- Job: let a cable contact click into a plastic housing from the rear, then bar its way out for good.
- Datum: a step in the housing that faces rearward. Behind it lies a polycarbonate bore, 7.6 mm across at the step and 7.7 at the rear, 5.3 mm long. Ahead, the bore is 6.2 mm.
- The contact is 5.2 mm across. Its four barbs stand 0.35 mm proud, are at least 26° wide and lie 80 to 100° apart. Once home, their square rear faces stand 0.1 mm ahead of the step. It can be pushed 0.4 mm further.
- The contact may arrive at any angle.
- Load: a rearward tug of 40 N.
- -40 to 105 °C, inside a sealed housing.
- 4,000,000 a year.

A one-way catch this small needs a spring that stays elastic, so it is stamped from 0.15 mm stainless spring strip and wrapped into a split, six-sided sleeve. The flat sides give each tongue a straight bend line. The sleeve is 7.9 mm across its corners when free, so the bore grips it.

Three fingers, 1.8 mm wide, lean in 11° and end just short of the step. Against four barbs, at any angle one finger catches well and a second at least by its corner. As a pinned strut about 4.2 mm long, even one alone buckles only near 54 N.

On the other three sides, short tangs, 1.2 mm long, lean out 45° and point rearward, so a tug drives them into the plastic. They bite about 0.29 mm, which puts some 31 MPa on the housing at 40 N. Polycarbonate yields near 60 MPa at room temperature but at only about 40 MPa at 105 °C, so in the heat the tangs hold to about 52 N. There this grip, not the fingers, sets the limit. Tangs 1 mm long would bite only about 0.15 mm and put 59 MPa on the housing: in the heat they would start to tear loose at about 27 N, 13 N short of the load. The tongues' bend radius is 0.6 mm, four times the thickness.

The model, in CadQuery:

```python
"""Retainer, drawn free. x runs forward from its rear end; its front end, at x = 5.3, meets the housing's step.

RETAINER_FROM and RETAINER_TO are places in the housing; only the length between them counts here.
"""

from math import copysign, cos, radians, sin
import cadquery as cq

RETAINER_BORE_D = 7.6
RETAINER_FROM = 1.1
RETAINER_TO = 6.4
RETAINER_T, RETAINER_BEND_R, RETAINER_GAP, RETAINER_GRIP = 0.15, 1, 0.7, 0.3
TONGUE_SLOT, TONGUE_BEND_R = 0.25, 0.6
FINGER_AT, FINGER_W, FINGER_ANGLE = 0.9, 1.8, 11
TANG_AT, TANG_W, TANG_L, TANG_ANGLE = 3.4, 1.5, 1.2, 45  # short and steep, so that a pull drives them into the bore
RETAINER_L = RETAINER_TO - RETAINER_FROM
RETAINER_SIDE = (RETAINER_BORE_D + RETAINER_GRIP) / 2 - RETAINER_BEND_R - RETAINER_T
RETAINER_R = RETAINER_SIDE * cos(radians(30)) + RETAINER_BEND_R
FINGER, TANG = (FINGER_AT, RETAINER_L - FINGER_AT, FINGER_W, FINGER_ANGLE), (TANG_AT, -TANG_L, TANG_W, TANG_ANGLE)


def around(count, start=0):
    return [start + k * 360 / count for k in range(count)]


def split_hoop(sides, inside, bend_radius, thickness, gap, length):
    """A strip wrapped to a polygon, inside measured to its flats, open at the top corner."""
    corner_up = cq.Plane(origin=(0, 0, 0), xDir=(0, 0, 1), normal=(1, 0, 0))
    outer, inner = [
        cq.Workplane(corner_up)
        .polygon(sides, 2 * (inside + grow) / cos(radians(180 / sides)))
        .extrude(length)
        .edges("|X")
        .fillet(bend_radius + grow)
        for grow in (thickness, 0)
    ]
    opening = cq.Workplane("YZ").center(0, inside).rect(gap, 2 * inside).extrude(length)
    return outer.cut(inner).cut(opening)


def tongue(root, length, angle):
    """The section of a tongue bent out of a side of the retainer: inward if it points forward, outward if its length is negative."""
    way = copysign(1, length)
    middle = TONGUE_BEND_R + RETAINER_T / 2
    centre = RETAINER_R + RETAINER_T / 2 - way * middle
    straight = abs(length) - middle * radians(angle)
    inner, outer = TONGUE_BEND_R, TONGUE_BEND_R + RETAINER_T

    def at(radius, turn, along=0):
        s, c = sin(radians(turn)), cos(radians(turn))
        return root + way * (radius * s + along * c), centre + way * (radius * c - along * s)

    return (
        cq.Workplane("XZ")
        .moveTo(*at(outer, 0))
        .threePointArc(at(outer, angle / 2), at(outer, angle))
        .lineTo(*at(outer, angle, straight))
        .lineTo(*at(inner, angle, straight))
        .lineTo(*at(inner, angle))
        .threePointArc(at(inner, angle / 2), at(inner, 0))
        .close()
    )


retainer = split_hoop(6, RETAINER_R, RETAINER_BEND_R, RETAINER_T, RETAINER_GAP, RETAINER_L)
# Fingers and tangs on alternate sides
for start, (root, length, width, angle) in ((30, FINGER), (90, TANG)):
    end = root + length + copysign(TONGUE_SLOT, length)
    slot = (
        cq.Workplane("XZ")
        .center((root + end) / 2, RETAINER_R + RETAINER_T / 2)
        .rect(abs(end - root), 3 * RETAINER_T)
        .extrude(width / 2 + TONGUE_SLOT, both=True)
    )
    strip = tongue(root, length, angle).extrude(width / 2, both=True)
    for turn in around(3, start):
        retainer = retainer.cut(slot.rotate((0, 0, 0), (1, 0, 0), turn))
        retainer = retainer.union(strip.rotate((0, 0, 0), (1, 0, 0), turn))

result = retainer
```
